Faults of up to 100 kA draw an arc between a breaker's contacts, and each pole, 40,000 a year, needs an insulating liner that walls this gap and covers the steel and copper beside it. From the chamber's floor under the fixed contact's centre, the chamber is 57 mm wide, the copper strap is a loop 40 mm wide with its front face 25 mm up from the floor and its bend ending 21 mm below the contact, and the moving fingers, 31 mm wide together, enter from below. The fixed contact on the loop's front face is 32 mm wide, 14 mm high and 2.5 mm thick. In the two outer poles a screw post 13 mm in diameter rises from the floor, its centre 17.5 mm below the contact's and 27.5 mm to the outer side. A coated steel U has legs 3.5 mm thick and 14.5 mm high, 43.5 mm apart inside, which rise 56 mm from the floor; the arc chute starts 10.3 mm above the contact, and a wall of the case's cover comes down to 66.5 mm from the floor, 5.5 to 9.5 mm below the contact.

The arc must find no metal beside the contacts except the parts meant to carry it. I compression mould the liner in glass polyester, which withstands arcs and does not melt.

It is a block 56.6 mm wide at the foot, with a channel from front to back that is open below for the fingers and above for the arc. The channel is about 34 mm wide at the contact, so the fingers pass with almost 2 mm on each side.

The legs of the steel U stand in closed pockets. About 4 mm of material separates them from the arc, and 9 mm covers their ends. A nose reaches down over the strap's bend and lies 1.7 mm thick over its front face; without it the arc could strike back to the bend.

The liner drops over strap and steel from the front and rests on the floor. It is 66.3 mm tall, so the cover's wall, 0.2 mm above it, keeps it in place without screws. The pocket leaves 0.3 mm of play over the strap's front face. Without it, a strap bent more than 0.2 mm too high would lift the liner against this wall and hold the case open; with it, the strap may be up to 0.5 mm too high. All pockets open to the front or back and are drafted, so the mould needs no slides.

CAD program (FreeCAD, mm):

```python
"""Arc liner. Walls the contact gap, and covers the slot iron (the steel U) and the bend of the line strap.

x runs across the pole, y (u) up and z (d) to the front. The chamber's floor is at z = 8,
and the fixed contact's centre at x = 0, y = 73.
"""

import math

import FreeCAD as App
import Part
from FreeCAD import Vector

HALF_H = 210
SIDES = (-1, 1)
DRAFT = 0.5
FLOOR = 8
SPLIT = 68
CEILING = 99
CHAMBER = 29
COPPER = 5
NECK_W = 40
PAD = 28
PAD_TOP = PAD + COPPER
AXLE = Vector(-32, 28, 0)
REACH = 105
CONTACT_U = AXLE.x + REACH
SLOT_IRON_H = 36
LINER_U = (62.5, 83)
LINER_TOP = 74.3
IRON = 3
IRON_X = 22
STRAP_PLAY = 0.3  # over the strap's front face, so that a strap bent too high doesn't lift the liner


def span(size, inset=0):
    low, high = sorted(size) if isinstance(size, tuple) else (-size, size)
    return low + inset, high - inset


def about(middle, half):
    return middle - half, middle + half


def outline(*corners):
    """A side section, run across the full width."""
    points = [Vector(-HALF_H, u, d) for u, d in corners]
    face = Part.Face(Part.makePolygon(points + points[:1]))
    return face.extrude(Vector(2 * HALF_H, 0, 0))


def block(xs, us, d0, d1):
    """A pad or pocket that narrows by the draft from d0 to d1."""
    wires = []
    for d, inset in ((d0, 0), (d1, abs(d1 - d0) * math.tan(math.radians(DRAFT)))):
        (x0, x1), (y0, y1) = span(xs, inset), span(us, inset)
        points = [Vector(x0, y0, d), Vector(x1, y0, d), Vector(x1, y1, d), Vector(x0, y1, d)]
        wires.append(Part.makePolygon(points + points[:1]))
    return Part.makeLoft(wires, True, True)


def ridge(section, xs, d0, d1):
    """A side section run across xs, with drafted ends."""
    return section.common(block(xs, 2 * HALF_H, d0, d1))


def liner_room():
    """For the line strap's loop and the slot iron."""
    top = PAD_TOP + STRAP_PLAY
    loop = outline((51.4, FLOOR), (90, FLOOR), (90, top), (51.8, top))
    bend = [e for e in loop.Edges if e.CenterOfMass.distanceToPoint(Vector(0, 51.8, top)) < 0.01]
    loop = loop.makeFillet(2 * COPPER - 0.5, bend)
    room = [
        ridge(loop, NECK_W / 2 + 0.6, FLOOR, SPLIT),
        block(IRON_X + IRON + 1, about(CONTACT_U, 8), FLOOR, top),
    ]
    for s in SIDES:
        xs = about(s * (IRON_X + IRON / 2), IRON / 2 + 1)
        room.append(block(xs, about(CONTACT_U, 8), FLOOR, PAD + SLOT_IRON_H + 1))
    return room


liner = block(CHAMBER - 0.7, LINER_U, FLOOR, LINER_TOP)
liner = liner.fuse(block(NECK_W / 2, (48.5, LINER_U[0] + 2), FLOOR, SPLIT - 4)).removeSplitter()
way = outline((40, 16), (55.5, PAD_TOP + 2), (CONTACT_U - 9, PAD_TOP + 2), (CONTACT_U - 8.8, PAD), (90, PAD), (90, CEILING), (40, CEILING))
liner = liner.cut(ridge(way, 17.5, LINER_TOP, FLOOR))
for room in liner_room():
    liner = liner.cut(room)

result = liner.removeSplitter()
Part.show(result)
```
